This is the frame of a small servo: gears above, motor and electronics below. X runs from the case's middle toward the output, Z up from the base.

- Covers meet it at Z 4.5 and 25.7 (40.6 × 20 outline). The upper one has a rebate 0.8 in and 0.8 deep.
- Four 2 mm screws pass through on 36.2 × 15.6.
- Motor: X -10.1, 17 across, face at Z 21.7, boss 5 × 1. Its 3.8 pinion reaches Z 26.6.
- Gear pins, 1.5: X -1.1 from Z 22.4, and X -10.1 from Z 28.1, inside a turning bell 9 across, Z 26.6 to 30.1.
- First wheel: X -1.1, 15.4 across, Z 25.2 to 26.2. It enters 0.6 toward the output.
- Bearing, bore 6: X 10.3, Z 26.9 to 29.9, 160 N.
- Potentiometer below it: 13 × 4.5, face at Z 21.7, bush 5, shaft 3, tab 2 wide at 45 degrees, clamped by a 2 × 5 screw with a 6 mm collar.
- Board: 18.9 × 17, its middle at X 9.35, top at Z 9, notched 3 × 3 at the output end's two corners.
- Lead grommet: 5.7 × 2.7, centre Z 3.6, output end.

We need 500,000 a year.

One moulding has to hold every gear axis, so I mould it in PA6-GF30, which is stiff and needs no machining. A 1.2 mm deck at Z 24.8 separates gears from motor. Ribs 0.9 thick under it end at Z 21.7, so motor and potentiometer seat square on the same plane.

The far pin stands right over the motor pinion. A hood with its ceiling at Z 27 bridges the pinion, and a 3.6 boss on it holds the pin inside the bell. Both pins press into blind sockets with 0.015 of grip.

The bearing sits on a hollow spigot, bored 3.6 for the potentiometer's shaft. The spigot's shoulder has a flat, without which the first wheel could not move its 0.6 sideways.

The potentiometer's screw post ends 0.25 short of the can's back, so the screw always clamps the can. The lip has 0.05 of play in the cover's rebate. Screw passages are drafted both ways from Z 20, so cores from each side can form them.

CAD program (build123d, mm):

```python
"""Middle case."""

from collections import namedtuple
from math import cos, radians, sin, tan
from build123d import *

LENGTH, WIDTH, CORNER = 40.6, 20, 0.8  # at the upper seam
DRAFT = 0.5
SEAM_BREAK = 0.15
WALL = 1.2
LOW_SEAM = 4.5
HIGH_SEAM = 25.7
ROOT_RADIUS = 0.35  # where walls meet floor and ceiling
LEAD_IN = 0.3  # chamfer of seats and spigots
SKIRT, LIP_PLAY = 0.8, 0.05  # rebate over the middle case's lip, which lines up the two bearings
LIP_WIDE, LIP_HIGH, LIP_GAP, LIP_BREAK = 1.05, 0.8, 6.5, 1.2
DECK_Z, SIDE_WALL = 24.8, 1.35
PARTITION, PARTITION_END = 1.2, -4.3  # curved wall between motor and board
HOOD_D, HOOD_CEILING, HOOD_ROOM = 7.4, 27, 16  # hood over the motor pinion, open toward gear 1
SOCKET_D, THRUST_PAD = 3.6, 0.15  # bosses of the gear pins
SPIGOT_SHOULDER, SPIGOT_FLAT = 6.8, 3  # under the lower bearing's inner ring, with a flat that lets gear 1 in
SPIGOT_BORE = 3.6  # passes the potentiometer's shaft
DECK_RIB = 0.9  # ribs under the deck
STAY_X, STAY_THICK, STAY_REACH = (3.5, 12.5), 1.1, 1.1  # ribs behind the board
SCREW_PITCH = (36.2, 15.6)
SCREW_HOLE, SCREW_WAIST_Z, POST_D = 2.1, 20, 4.4  # through base and middle case
SCREW_PILOT = 1.65
PILOT_POST_D = 4
Teeth = namedtuple("Teeth", "count module shift backlash")
PINION_1 = PINION_2 = Teeth(12, 0.3, 0.3, 0.04)
WHEEL_2 = WHEEL_3 = Teeth(48, 0.3, -0.25, 0.01)
PINION_3, OUTPUT_WHEEL = Teeth(13, 0.4, 0.3, 0.05), Teeth(44, 0.4, -0.3, 0)
OUTPUT_X = 10.3
CENTRE_X = OUTPUT_X - OUTPUT_WHEEL.module * (OUTPUT_WHEEL.count + PINION_3.count) / 2
FAR_X = CENTRE_X - WHEEL_3.module * (WHEEL_3.count + PINION_2.count) / 2
END_PLAY, END_FLOAT = 0.05, 0.15  # grease film at each thrust face, and the whole float on each axis
PASSING = 0.25  # left between gears that overlap in plan when they have floated toward each other
PIN_D = 1.5
CENTRE_PIN_Z, FAR_PIN_Z = 22.4, 28.1  # floors of their sockets in the deck
PIN_GRIP = 0.015
HUB_HIGH = 0.2
WHEEL_1_WIDE = 1
DRUM_HIGH = 4.9
DRUM_WEB = 1.2
GEAR_1_Z = DECK_Z + THRUST_PAD + END_PLAY + HUB_HIGH
GEAR_2_Z = GEAR_1_Z + WHEEL_1_WIDE + END_FLOAT + PASSING
PINION_2_Z = GEAR_2_Z + DRUM_HIGH - DRUM_WEB
Bearing = namedtuple("Bearing", "bore outside wide")
BEARING, LOWER_BEARING_Z = Bearing(6, 10, 3), 26.9  # two MR106ZZ, static rating 215 N against 160 N at stall on a 20 mm horn
SPIGOT_PLAY = 0.05
MOTOR_Z = 21.7
MOTOR_D = 17
MOTOR_GRIP, MOTOR_GLUE = 0.02, 0.2  # its boss is pushed tight into the deck and its face sits on the ribs; its pocket leaves room for glue
MOTOR_BOSS = 5
POT_Z = MOTOR_Z
POT_D = 13
POT_LONG = 4.5
POT_BUSH = 5
POT_PLAY = 0.1
POT_KEY, POT_KEY_ANGLE = (0.6, 2, 1.2), 45  # tab of the can that a notch in the seat keeps from turning
POT_SEAT = (14, 11.6)  # ring above the can's rim
POT_SCREW_R = 8.6
POT_SCREW_ANGLE = 155
POT_PILOT_DEEP, POT_CLAMP = 6, 0.25  # the screw's post ends short of the can's back, so the collar always bears on the can; driven to 0.1 N m
POT_SCREW_X, POT_SCREW_Y = OUTPUT_X + POT_SCREW_R * cos(radians(POT_SCREW_ANGLE)), POT_SCREW_R * sin(radians(POT_SCREW_ANGLE))
BOARD_Z = 8
BOARD_THICK = 1
LEAD_Z = 3.6
GROMMET_NECK = (5.7, 2.7)
GROMMET_SQUEEZE = 0.4  # the closed case presses the neck onto the ribbon
UP = (Align.CENTER, Align.CENTER, Align.MIN)
DOWN = (Align.CENTER, Align.CENTER, Align.MAX)
RIM_INSET = (HIGH_SEAM - LOW_SEAM) * tan(radians(DRAFT))  # the middle case narrows toward the base
DECK_UNDER = DECK_Z - WALL
LIP_Z = HIGH_SEAM + LIP_HIGH
END_WALL_X = LENGTH / 2 - RIM_INSET


def level(z):
    return Plane.XY.offset(z)


def drafted(outline, start, end, angle=DRAFT, round_at=None):
    """The outline raised from one height to another, narrowing on its way (widening, at a negative angle), its edge rounded at one of them."""
    way = (0, 0, 1 if end > start else -1)
    with BuildPart() as prism:
        extrude(level(start) * outline, abs(end - start), dir=way)
        walls = [face for face in prism.faces() if abs(face.normal_at().Z) < 0.5]
        draft(walls, Plane((0, 0, start), z_dir=way), angle)
        if round_at is not None:
            fillet(prism.edges().filter_by_position(Axis.Z, round_at - 0.01, round_at + 0.01), ROOT_RADIUS)
    return prism.part


def case_outline(inset=0):
    with BuildSketch() as outline:
        RectangleRounded(LENGTH - 2 * inset, WIDTH - 2 * inset, max(CORNER - inset, 0.3))
    return outline.sketch


def room_outline(wall, post=POST_D):
    """The inside of the case, less the four screw posts, each filled out into its corner."""
    with BuildSketch() as room:
        Rectangle(LENGTH - 2 * wall, WIDTH - 2 * wall)
        with GridLocations(SCREW_PITCH[0] + post, SCREW_PITCH[1] + post, 2, 2):
            RectangleRounded(2 * post, 2 * post, post / 2, mode=Mode.SUBTRACT)
    return room.sketch


def grommet_notch():
    with BuildPart() as notch:
        with Locations((END_WALL_X, 0, LEAD_Z)):
            Box(4 * WALL, GROMMET_NECK[0], GROMMET_NECK[1] - GROMMET_SQUEEZE)
    return notch.part


pocket_r, hole_r = (MOTOR_D + MOTOR_GLUE) / 2, (MOTOR_BOSS - MOTOR_GRIP) / 2
with BuildPart() as case:
    # Body, parted at the upper seam, with the lip round the sunken gear deck
    add(drafted(case_outline(), HIGH_SEAM, LOW_SEAM))
    chamfer(case.edges().group_by(Axis.Z)[0], SEAM_BREAK)
    with BuildSketch(level(HIGH_SEAM)):
        add(case_outline(SKIRT + LIP_PLAY))
        with Locations((CENTRE_X, 0)):
            Rectangle(LIP_GAP, WIDTH, mode=Mode.SUBTRACT)
        with GridLocations(SCREW_PITCH[0] + SCREW_HOLE, SCREW_PITCH[1] + SCREW_HOLE, 2, 2):
            Rectangle(SCREW_HOLE + LIP_BREAK, SCREW_HOLE + LIP_BREAK, mode=Mode.SUBTRACT)  # the screws break the lip's corners
    extrude(amount=LIP_HIGH)
    chamfer(case.edges().group_by(Axis.Z)[-1], LEAD_IN)
    with BuildSketch(level(DECK_Z)):
        add(room_outline(SKIRT + LIP_PLAY + LIP_WIDE))
    extrude(amount=LIP_Z - DECK_Z, mode=Mode.SUBTRACT)

    # Motor pocket and board room, cored from below
    with BuildSketch(mode=Mode.PRIVATE) as rooms:
        add(room_outline(SIDE_WALL))
        with Locations((PARTITION_END, 0)):
            Rectangle(LENGTH, WIDTH, align=(Align.MAX, Align.CENTER), mode=Mode.SUBTRACT)
        with Locations((FAR_X, 0)):
            Circle(pocket_r + PARTITION, mode=Mode.SUBTRACT)
            Circle(pocket_r)
    for room in rooms.faces():
        add(drafted(room, DECK_UNDER, LOW_SEAM, -DRAFT, round_at=DECK_UNDER), mode=Mode.SUBTRACT)
    with BuildSketch(mode=Mode.PRIVATE) as stays:
        with Locations([(x, side * (WIDTH / 2 - SIDE_WALL)) for x in STAY_X for side in (-1, 1)]):
            Rectangle(STAY_THICK, 2 * STAY_REACH)
    for stay in stays.faces():
        add(drafted(stay, DECK_UNDER, BOARD_Z + BOARD_THICK))

    # Ribs under the deck: they seat motor and potentiometer square, and carry the centre pin's boss and the spigot to the walls
    with BuildSketch(level(MOTOR_Z)):
        Rectangle(LENGTH - SIDE_WALL, DECK_RIB)
        with Locations((FAR_X, 0), (OUTPUT_X, 0)):
            Rectangle(DECK_RIB, WIDTH - SIDE_WALL)
    extrude(amount=DECK_UNDER - MOTOR_Z)

    # Motor seat, and the hood that carries the far pin over the motor pinion
    with BuildSketch(level(DECK_Z)):
        with Locations((FAR_X, 0)):
            Circle(HOOD_D / 2)
        with Locations((CENTRE_X, 0)):
            Circle(HOOD_ROOM / 2, mode=Mode.SUBTRACT)
    extrude(amount=HOOD_CEILING + WALL - DECK_Z)
    with Locations((FAR_X, 0, MOTOR_Z)):
        Cylinder(HOOD_D / 2, DECK_UNDER - MOTOR_Z, align=UP)
        Cylinder(hole_r, HOOD_CEILING - MOTOR_Z, align=UP, mode=Mode.SUBTRACT)
        Cone(hole_r + LEAD_IN, hole_r, LEAD_IN, align=UP, mode=Mode.SUBTRACT)

    # Blind sockets that the pins are pressed into
    socket_r = (PIN_D - PIN_GRIP) / 2
    for x, foot, floor, mouth in (
        (CENTRE_X, MOTOR_Z, CENTRE_PIN_Z, DECK_Z + THRUST_PAD),
        (FAR_X, HOOD_CEILING, FAR_PIN_Z, PINION_2_Z - HUB_HIGH - END_PLAY),
    ):
        with Locations((x, 0, mouth)):
            Cylinder(SOCKET_D / 2, mouth - foot, align=DOWN)
            Cylinder(socket_r, mouth - floor, align=DOWN, mode=Mode.SUBTRACT)
            Cone(socket_r, socket_r + LEAD_IN / 2, LEAD_IN / 2, align=DOWN, mode=Mode.SUBTRACT)

    # Spigot for the lower bearing, bored through for the potentiometer's shaft
    spigot_top = LOWER_BEARING_Z + BEARING.wide
    with BuildSketch(Plane((OUTPUT_X, 0, DECK_Z))):
        Circle(SPIGOT_SHOULDER / 2)
        with Locations((-SPIGOT_FLAT, 0)):
            Rectangle(SPIGOT_SHOULDER, SPIGOT_SHOULDER, align=(Align.MAX, Align.CENTER), mode=Mode.SUBTRACT)
    extrude(amount=LOWER_BEARING_Z - DECK_Z)
    with Locations((OUTPUT_X, 0, MOTOR_Z)):
        Cylinder((BEARING.bore - SPIGOT_PLAY) / 2, spigot_top - MOTOR_Z, align=UP)
    chamfer(case.edges().filter_by(GeomType.CIRCLE).filter_by(lambda e: e.arc_center.X > OUTPUT_X - 1).sort_by(Axis.Z)[-1], LEAD_IN)
    with BuildSketch(Plane((OUTPUT_X, 0, POT_Z))):
        Circle(SPIGOT_BORE / 2)
    extrude(amount=spigot_top - POT_Z, taper=DRAFT, mode=Mode.SUBTRACT)

    # Seat of the potentiometer: a pilot for its bush, a ring with a notch for its tab, and the post of its screw
    pilot_r = (POT_BUSH + POT_PLAY) / 2
    with BuildSketch(Plane((OUTPUT_X, 0, POT_Z))):
        Circle(POT_SEAT[0] / 2)
        Circle(POT_SEAT[1] / 2, mode=Mode.SUBTRACT)
        with PolarLocations(POT_D / 2, 1, POT_KEY_ANGLE):
            Rectangle(2 * WALL, POT_KEY[1] + POT_PLAY, mode=Mode.SUBTRACT)
        Circle(pilot_r + WALL)
        Circle(pilot_r, mode=Mode.SUBTRACT)
    extrude(amount=DECK_UNDER - POT_Z)
    with Locations((OUTPUT_X, 0, POT_Z)):
        Cylinder(pilot_r, DECK_UNDER - POT_Z, align=UP, mode=Mode.SUBTRACT)
        Cone(pilot_r + LEAD_IN, pilot_r, LEAD_IN, align=UP, mode=Mode.SUBTRACT)
    post_end = POT_Z - POT_LONG + POT_CLAMP
    with BuildSketch(Plane((POT_SCREW_X, POT_SCREW_Y, DECK_UNDER))):
        Circle(PILOT_POST_D / 2)
    extrude(amount=post_end - DECK_UNDER, taper=DRAFT)
    with Locations((POT_SCREW_X, POT_SCREW_Y, post_end)):
        Cylinder(SCREW_PILOT / 2, POT_PILOT_DEEP, align=UP, mode=Mode.SUBTRACT)
        Cone(SCREW_HOLE / 2, SCREW_PILOT / 2, LEAD_IN, align=UP, mode=Mode.SUBTRACT)

    # Screw passages, drafted both ways from their waist
    with BuildSketch(mode=Mode.PRIVATE) as passages:
        with GridLocations(*SCREW_PITCH, 2, 2):
            Circle(SCREW_HOLE / 2)
    for passage in passages.faces():
        for end in (LOW_SEAM, LIP_Z):
            add(drafted(passage, SCREW_WAIST_Z, end, -DRAFT), mode=Mode.SUBTRACT)
    add(grommet_notch(), mode=Mode.SUBTRACT)

result = case.part
```
